- Turns a robot's leg about a fixed tube, through a slipping clutch.
- Datum: the tube's flange face; stations outward in mm.
- Two plain bushes, 30 outside and 7 long, press in from both ends. Their 1 mm flanges lie at 0 to 1 and 25 to 26.
- Clutch stack: disc spring (830 N) from 2.9, then friction ring, gear of 34 bore at 4.5 to 9, friction ring to 9.5. A retaining ring for a 34 mm shaft holds it.
- Magnetic ring, 40 bore, at 9.5 to 11.5.
- Covers 23 to 23.8 above and below the axis have windows 26 x 7, centred at 14. Foam gaskets under them, with openings 24.6 x 5.2, must close round the drum.
- A felt ring seals against a wall at 16.5, round its 44.6 mm opening. Beyond it, the frame is 44 high.
- The leg bolts on at 23.5: pilot 33, six M2 screws at radius 19.5.
- Slip torque 6.8 N m; up to 200° a second.
- 100 a year.

Everything here sits on one axis, so the drum is a turned sleeve, 24 mm long, with a step for each neighbour. 7075 holds the small M2 threads well and keeps the weight down.

The clutch rides on a 34 mm stub with a groove for its retaining ring. It presses against a 40 mm shoulder, which then carries the magnetic ring. With two faces at 18.4 mm radius, 830 N slips at 6.8 N m if friction is about 0.22.

The rim is 50 mm across and 4.2 mm wide, so it stands in the cover windows and nearly fills the gaskets' openings. Its outer side squeezes the felt by a fifth. Beyond it the neck is 43.4 mm, just inside the frame's height.

At slip, each leg screw carries only 6.8/(6 x 0.0195) = 58 N. That leaves strength to spare, so I cut a 38 mm recess inside the rim and drill twelve 4 mm holes between the screws to save weight.

The part in FreeCAD (millimetres):

```python
"""Clutch drum. z = 0 is its inner end, at station 1 of the brief, and z points outward.
The Y_ values count from the robot's centre plane, which lies 118.5 inside the tube's flange face."""

import math
import FreeCAD as App
import Part
from FreeCAD import Vector

HALF = 22                      # half the height of the frame
EDGE = 0.3                     # lead-in and edge break
Y_WALL_IN = 135
Y_LEG = 142
SLIP = 0.04                    # a sliding or locating fit, off the shaft
COARSE = {2: 0.4, 2.5: 0.45, 3: 0.5, 4: 0.7, 5: 0.8}
POINT = 140                                            # angle of the drills' points


def turned(points):
    """A solid of revolution about Z from the (diameter, height) points of its half section."""
    points = [Vector(d / 2, 0, z) for d, z in points]
    points = [p for k, p in enumerate(points) if p.distanceToPoint(points[k - 1]) > 1e-6]
    half = Part.Face(Part.makePolygon(points + points[:1]))
    return half.revolve(Vector(0, 0, 0), Vector(0, 0, 1), 360)


def contour(base, *steps, bore=False):
    """(diameter, height) points of a stepped outline that starts at station `base`. A step is (diameter, end station).
    Proud corners are chamfered."""
    way, points, z = (1 if bore else -1), [], 0
    for k, (d, end) in enumerate(steps):
        top = end - base
        first = min(EDGE, max(0, way * (steps[k - 1][0] - d) / 2)) if k else EDGE
        last = min(EDGE, max(0, way * (steps[k + 1][0] - d) / 2)) if k + 1 < len(steps) else EDGE
        points += [(d + 2 * way * first, z), (d, z + first), (d, top - last), (d + 2 * way * last, top)]
        z = top
    return points


def band(inner, outer, z0, z1):
    """A plain ring."""
    return turned([(inner, z0), (outer, z0), (outer, z1), (inner, z1)])


def drilled(at, d, depth, wall=()):
    """The tool for a hole that goes down from `at`; `wall` holds (diameter, depth) points of a wider mouth."""
    tip = depth + d / 2 / math.tan(math.radians(POINT / 2))
    points = [(0, 0), *(wall or [(d, 0)]), (d, depth), (0, tip)]
    return turned([(w, -z) for w, z in points]).translated(at)


def tapped(at, size, thread):
    """A hole with `thread` mm of thread; the core hole runs two pitches deeper."""
    pitch = COARSE[size]
    d = round((size - pitch) * 20) / 20
    return drilled(at, d, round(thread + 2 * pitch, 1), [(size, 0), (size, thread), (d, thread)])


def polar(r, angle):
    return r * math.cos(math.radians(angle)), r * math.sin(math.radians(angle))


def circle_of(r, count, start=0):
    return [polar(r, start + 360 * k / count) for k in range(count)]


Y_DRUM = 119.5
Y_DRUM_END = 143.5
RING_T = 0.8                   # spiral retaining rings
Y_SPRING = 121.4
Y_DRUM_FACE = 128
DRUM_D, DRUM_STUB, DRUM_BORE, DRUM_PILOT = 50, 34, 30, 33
TRACK = (40, 43, 2)            # the encoder's ring lies under the covers; only the drum's rim shows in their windows
DRUM_NECK = 2 * HALF - 0.6
DRUM_SEAL = (DRUM_NECK, DRUM_D, 1)    # a felt ring on the rim, squeezed by a fifth against the wall
Y_RIM, Y_RIM_END = Y_DRUM_FACE + TRACK[2], Y_WALL_IN - 0.8 * DRUM_SEAL[2]
LEG_SCREW_R = 19.5
DRUM_OUT = contour(Y_DRUM, (DRUM_STUB - SLIP, Y_DRUM_FACE), (TRACK[0] - SLIP, Y_RIM), (DRUM_D, Y_RIM_END),
                   (DRUM_NECK, Y_LEG), (DRUM_PILOT - SLIP, Y_DRUM_END))
DRUM_IN = contour(Y_DRUM, (DRUM_BORE, Y_DRUM_END), bore=True)
DRUM_GROOVE = (DRUM_STUB - 1.4, Y_SPRING - RING_T - Y_DRUM - 0.1, Y_SPRING - Y_DRUM)
DRUM_RECESS = (38, Y_RIM + 1 - Y_DRUM, Y_RIM_END - Y_DRUM)
DRUM_HOLES = [tapped(Vector(x, y, Y_LEG - Y_DRUM), 2, 5.6) for x, y in circle_of(LEG_SCREW_R, 6)]    # leg screws
DRUM_HOLES += [drilled(Vector(x, y, Y_LEG - Y_DRUM), 4, 6)
               for start in (20, 40) for x, y in circle_of(18.6, 6, start)]    # lightening holes

drum = turned(DRUM_OUT + DRUM_IN[::-1])
drum = drum.cut(band(DRUM_GROOVE[0], DRUM_STUB + 1, *DRUM_GROOVE[1:]))
drum = drum.cut(band(DRUM_BORE - 1, *DRUM_RECESS))
drum = drum.cut(DRUM_HOLES)

result = drum
Part.show(result)
```
